Design the contact that joins a 0.8 mm square header pin to a clamped wire; 20,000 a year, 1 A.

Take the clamp screw's axis as x = 0, forward positive, and heights from the pin's axis, which crosses the screw's. The wire is squeezed up against the contact's underside at height -1.2 by a cage with an opening 2.05 wide, spanning x ±1.9. The screw's tip bears down on the upper side. Clamp force is up to 500 N.

Behind, a seat 2.0 wide and 0.8 high supports the tail between x -3.2 and -2.0. Ahead, the cavity is 2.6 high and 2.4 wide from x 2.0 to 4.85, then 2.55 high and 2.0 wide, set 0.15 to one side, as far as x 9.7. The pin enters from the front and is pulled out again for servicing. The contact loads from behind. Indoor air, 0 to 60 °C.

One strip can be both conductor and spring, which avoids a joint. I use 0.3 mm phosphor bronze from a progressive die, tinned over nickel.

The rear is a flat bar 1.9 mm wide, which passes through the cage and takes the screw on one face and the wire on the other. Ahead of it the strip folds into a C, 2.4 mm high outside, to fill the cavity and carry a second leaf opposite the first. The inside bend radius is 0.6 mm, twice the thickness.

The leaves narrow to 1.2 mm and come back onto the pin's axis. They stand 0.39 mm apart, so the pin moves each by 0.2 mm. I estimate 1.9 N a leaf, to be measured; at the 1.3 mm wide root that means 1.9 × 3.7 × 6 / (1.3 × 0.3²) = 360 MPa. Flared tips guide the pin in.

CAD program (FreeCAD, mm):

```python
"""Plug contact. x = 0 is the tail's end, 3.15 behind the screw's axis; z = 0 is the underside, 1.2 below the pin's axis; the narrow front of the cavity is set towards +y."""

import math
import FreeCAD as App
import Part
from FreeCAD import Vector

CLIP_W = 2.2
PLUG_FORK = dict(t=0.3, r=0.6, w=2.4, start=5.6, root=7.9, leaf=3.8, gap=0.3, flare=0.8)
BAR_W = 1.9
BAR_JOG = 0.4
LEAF_W = 1.2
FLARE_ANGLE = 30
CLIP_EDGE = PLUG_FORK["r"] + PLUG_FORK["t"] - CLIP_W / 2


def strip(points, axis, t, r):
    """Section, square to the axis, of a strip t thick whose middle follows the points, bent with the inside radius r."""
    runs = [(b - a).normalize() for a, b in zip(points, points[1:])]
    normals = [axis.cross(run) for run in runs]

    # Start, middle and end of each bend on the middle line, with the normals there
    bends = []
    for corner, n1, n2 in zip(points[1:-1], normals, normals[1:]):
        radius = math.copysign(r + t / 2, n1.cross(n2).dot(axis))
        centre = corner + (n1 + n2) * (radius / (1 + n1.dot(n2)))
        bends.append([(centre - n * radius, n) for n in (n1, (n1 + n2).normalize(), n2)])

    first, last = normals[0] * (t / 2), normals[-1] * (t / 2)
    edges = []
    p = points[0] + first
    for bend in bends:
        a, middle, b = [q + n * (t / 2) for q, n in bend]
        edges += [Part.LineSegment(p, a).toShape(), Part.Arc(a, middle, b).toShape()]
        p = b
    edges.append(Part.LineSegment(p, points[-1] + last).toShape())
    edges.append(Part.LineSegment(points[-1] + last, points[-1] - last).toShape())
    p = points[-1] - last
    for bend in bends[::-1]:
        b, middle, a = [q - n * (t / 2) for q, n in bend]
        edges += [Part.LineSegment(p, a).toShape(), Part.Arc(a, middle, b).toShape()]
        p = b
    edges.append(Part.LineSegment(p, points[0] - first).toShape())
    edges.append(Part.LineSegment(points[0] - first, points[0] + first).toShape())
    return Part.Face(Part.Wire(edges))


def leaf_line(t, w, root, leaf, gap, flare, **_):
    """Middle line of a contact leaf as it stands free: from the channel's wall, in to the gap, out to the flare."""
    wall, waist = (w - t) / 2, (gap + t) / 2
    angle = math.radians(FLARE_ANGLE)
    line = [(root - t, wall), (root + t, wall), (root + leaf, waist), (root + leaf + flare * math.cos(angle), waist + flare * math.sin(angle))]
    return [Vector(x, CLIP_W, w / 2 + z) for x, z in line]


def contact_outline():
    """The current bar, which steps aside for the bend of the clip, and a leaf, which comes back onto the pin's axis."""
    start, neck, waist = PLUG_FORK["start"], PLUG_FORK["root"] + PLUG_FORK["t"], PLUG_FORK["root"] + PLUG_FORK["leaf"]
    edges = [(0, -BAR_W / 2, BAR_W / 2), (start - BAR_JOG, -BAR_W / 2, BAR_W / 2), (start, CLIP_EDGE, CLIP_W / 2), (neck, CLIP_EDGE, CLIP_W / 2),
             (waist, -LEAF_W / 2, LEAF_W / 2), (waist + 2 * PLUG_FORK["flare"], -LEAF_W / 2, LEAF_W / 2)]
    return [Vector(x, low, 0) for x, low, _ in edges] + [Vector(x, high, 0) for x, _, high in edges[::-1]]


def clip_line():
    """Middle line of the C that joins the lower leaf to the upper."""
    t, w, half = PLUG_FORK["t"], PLUG_FORK["w"], CLIP_W / 2
    line = [(half, t / 2), (t / 2 - half, t / 2), (t / 2 - half, w - t / 2), (half, w - t / 2)]
    return [Vector(PLUG_FORK["start"], y, z) for y, z in line]


t, r, w = PLUG_FORK["t"], PLUG_FORK["r"], PLUG_FORK["w"]
start, root = PLUG_FORK["start"], PLUG_FORK["root"]

upper = strip(leaf_line(**PLUG_FORK), Vector(0, -1, 0), t, r).extrude(Vector(0, -2 * CLIP_W, 0))
lower = upper.mirror(Vector(0, 0, w / 2), Vector(0, 0, 1))
bar = Part.makeBox(root, 2 * CLIP_W, t, Vector(0, -CLIP_W, 0))
corners = contact_outline()
outline = Part.Face(Part.makePolygon(corners + corners[:1])).extrude(Vector(0, 0, w))
clip = strip(clip_line(), Vector(1, 0, 0), t, r).extrude(Vector(root - start, 0, 0))

result = upper.multiFuse([lower, bar]).common(outline).fuse(clip).removeSplitter()
Part.show(result)
```
